This part hangs a small button-pressing arm on the side of a robot's cabinet. Datum: the clamping face on the cabinet's front right post, the post's centreline, and the shoulder's height. The post is 20 mm wide with a slot for M4 nuts. A 4 mm packer on it, as wide as the post, forms the clamping face from 18 below the shoulder to 208 above. Its screw holes are 3 below the shoulder and 62, 127 and 192 above.

The arm's swivel has a back face 36 wide and 46 high, centred 101 mm outward and 22 behind the post's centreline, with M4 threads at ±12 and ±16. A spring inside it pushes on your part with 490 N, up to 790.

In the same plane sit a servo adapter, M4 at 29 out and 132 up and at 61 out and 92 up, and a cover, screwed at 28 out and 64 up and at 38 out and 192 up. Your part closes the cover's open back, which spans 16 to 74 out and 26 to 212 up, but above 157 reaches only to 60 out.

The swivel passes on up to 6 N m about the vertical, and the finger 10 N. Indoors, in sight; 50 a year.

One plate can do it all: a web in the swivel's plane and a foot turned forward onto the post. I laser-cut it from 4 mm 5052, bend it twice and powder-coat it, with no tool to pay for.

The foot is 235 mm tall and takes four M4 screws, 65 mm apart, into the post's slot. That spreads the arm's moment along the post. The web narrows to a tab of 46 mm behind the swivel. There, 6 N m across the 37 mm left between two screw holes would give 6,000 / (37 x 16 / 6) = 61 MPa in flat plate. It would hold, but spring too much for a finger that has to hit a button. So the lower edge is bent back into a flange that stands 24 mm behind the web.

The flange's free outer corner lies 119 mm out from the clamping face and 0.8 m above the floor, where the moving robot could catch someone with a square one: I round it to a radius of 10 mm. The two lower swivel holes end 4.75 mm from the start of the flange's bend, where 4 mm sheet wants about 8, so they could pull oval if they were cut to size. I cut them at 3 mm and drill them to 4.5 mm after bending and before coating, from the front, where the flange isn't in the chuck's way.

The plate also closes the swivel's bore and takes the spring's push, straight between the four screws. Adapter holes are tapped, cover holes are plain.

CAD program (FreeCAD, mm):

```python
"""Arm bracket, in the robot's coordinates: x = 0 is the robot's middle and z = 0 the floor; -x is outward, -y forward.
The brief's datum (clamping face, post's centreline, shoulder's height) lies at x -236, y -208, z 838."""

import math

import FreeCAD as App
import Part
from FreeCAD import Vector

SIDES = (1, -1)
CORNERS = {"front left": (1, -1), "front right": (-1, -1), "rear left": (1, 1), "rear right": (-1, 1)}
CLEAR = {2.5: 2.9, 3: 3.4, 4: 4.5, 5: 5.5, 6: 6.6, 8: 9}  # ISO 273 medium
ARM_ADAPTER = (20, 60, 16)
EAR = 6
PROFILE = 20
FRAME_X = 222
FRONT_POST = -208
FRAME_SIDE = FRAME_X + PROFILE / 2
ARM_X = -337
SHOULDER_Z = 838
SWIVEL_W = 36
SWIVEL_H = 46
SWIVEL_SCREW = (12, 16)
ARM_BRACKET_T = 4
ARM_FLANGE = 20
ARM_WEB_Y = -186
ARM_SCREW_ZS = (835, 900, 965, 1030)
PACKER_T = 4
COLUMN_X = (-252, -296, -310)
COLUMN_STEP_Z = 995
COLUMN_TOP = 1050
COLUMN_SCREWS, ADAPTER_AT = [(-264, 902), (-274, 1030)], (-281, 950)
X, Y, Z = Vector(1, 0, 0), Vector(0, 1, 0), Vector(0, 0, 1)


def drill(shape, places, way, d, depth):
    """Cuts holes that start at the places and run depth along way."""
    return shape.cut([Part.makeCylinder(d / 2, depth, p, way) for p in places])


def bent(start, ahead, up, width, t, r, flat):
    """Sheet, width wide about start, with its thickness below up: a bend from ahead to up with inner radius r, then a flat."""
    across = ahead.cross(up)
    origin = start - across * (width / 2)

    def at(a, u):
        return origin + ahead * a + up * u

    def arc(radius):
        k = radius * math.sqrt(0.5)
        return Part.Arc(at(0, r - radius), at(k, r - k), at(radius, r)).toShape()

    edges = [
        arc(r),
        Part.makeLine(at(r, r), at(r, r + flat)),
        Part.makeLine(at(r, r + flat), at(r + t, r + flat)),
        Part.makeLine(at(r + t, r + flat), at(r + t, r)),
        arc(r + t),
        Part.makeLine(at(0, -t), at(0, 0)),
    ]
    return Part.Face(Part.Wire(edges)).extrude(across * width)


def mirrored(x, y):
    return [(sx * x, sy * y) for sx, sy in CORNERS.values()]


def shifted(points, *origins):
    return [(ox + x, oy + y) for ox, oy in origins for x, y in points]


def ears(unit):
    w, l, _ = unit
    return [(s * (w / 2 + EAR), s * (l / 2 - 10)) for s in SIDES]


SWIVEL_HOLES = mirrored(*SWIVEL_SCREW)
SWIVEL_SCREWS = shifted(SWIVEL_HOLES, (ARM_X, SHOULDER_Z))
ADAPTER_SCREWS = shifted(ears(ARM_ADAPTER), ADAPTER_AT)
ARM_FOOT_X, ARM_SCREWS = -FRAME_SIDE - PACKER_T, [(FRONT_POST, z) for z in ARM_SCREW_ZS]

t, low, (_, narrow, wide) = ARM_BRACKET_T, SHOULDER_Z - SWIVEL_H / 2, COLUMN_X
start, end, high = ARM_FOOT_X - 2 * t, ARM_X - SWIVEL_W / 2, low + SWIVEL_H

web = [(start, low), (end, low), (end, high), (wide, high), (wide, COLUMN_STEP_Z), (narrow, COLUMN_STEP_Z), (narrow, COLUMN_TOP), (start, COLUMN_TOP)]
outline = Part.makePolygon([Vector(x, ARM_WEB_Y, z) for x, z in web + web[:1]])
bracket = Part.Face(outline).extrude(Y * t)
corners = [e for e in bracket.Edges if e.BoundBox.YLength > t / 2 and e.CenterOfMass.x < start - 1 and e.CenterOfMass.z > low + 1]
bracket = bracket.makeFillet(4, corners)

foot = bent(Vector(start, ARM_WEB_Y, (low + COLUMN_TOP) / 2), X, -Y, COLUMN_TOP - low, t, t, 28)
flange = bent(Vector((start - t + end) / 2, ARM_WEB_Y + t, low), -Z, Y, start - t - end, t, t, ARM_FLANGE)  # stiffens the shoulder's tab sideways
bracket = bracket.fuse([foot, flange]).removeSplitter()

corner = Vector(end, ARM_WEB_Y + 2 * t + ARM_FLANGE, low - 1.5 * t)
bracket = bracket.makeFillet(10, [e for e in bracket.Edges if e.CenterOfMass.distanceToPoint(corner) < 0.01])  # the flange's free outer corner, which a passer-by can meet

bracket = drill(bracket, [Vector(ARM_FOOT_X, y, z) for y, z in ARM_SCREWS], -X, CLEAR[4], t)
bracket = drill(bracket, [Vector(x, ARM_WEB_Y, z) for x, z in SWIVEL_SCREWS], Y, CLEAR[4], t)  # the lower two are cut at 3 and drilled to size after bending
bracket = drill(bracket, [Vector(x, ARM_WEB_Y, z) for x, z in COLUMN_SCREWS], Y, 3.2, t)
bracket = drill(bracket, [Vector(x, ARM_WEB_Y, z) for x, z in ADAPTER_SCREWS], Y, 4, t)

result = bracket
Part.show(result)
```
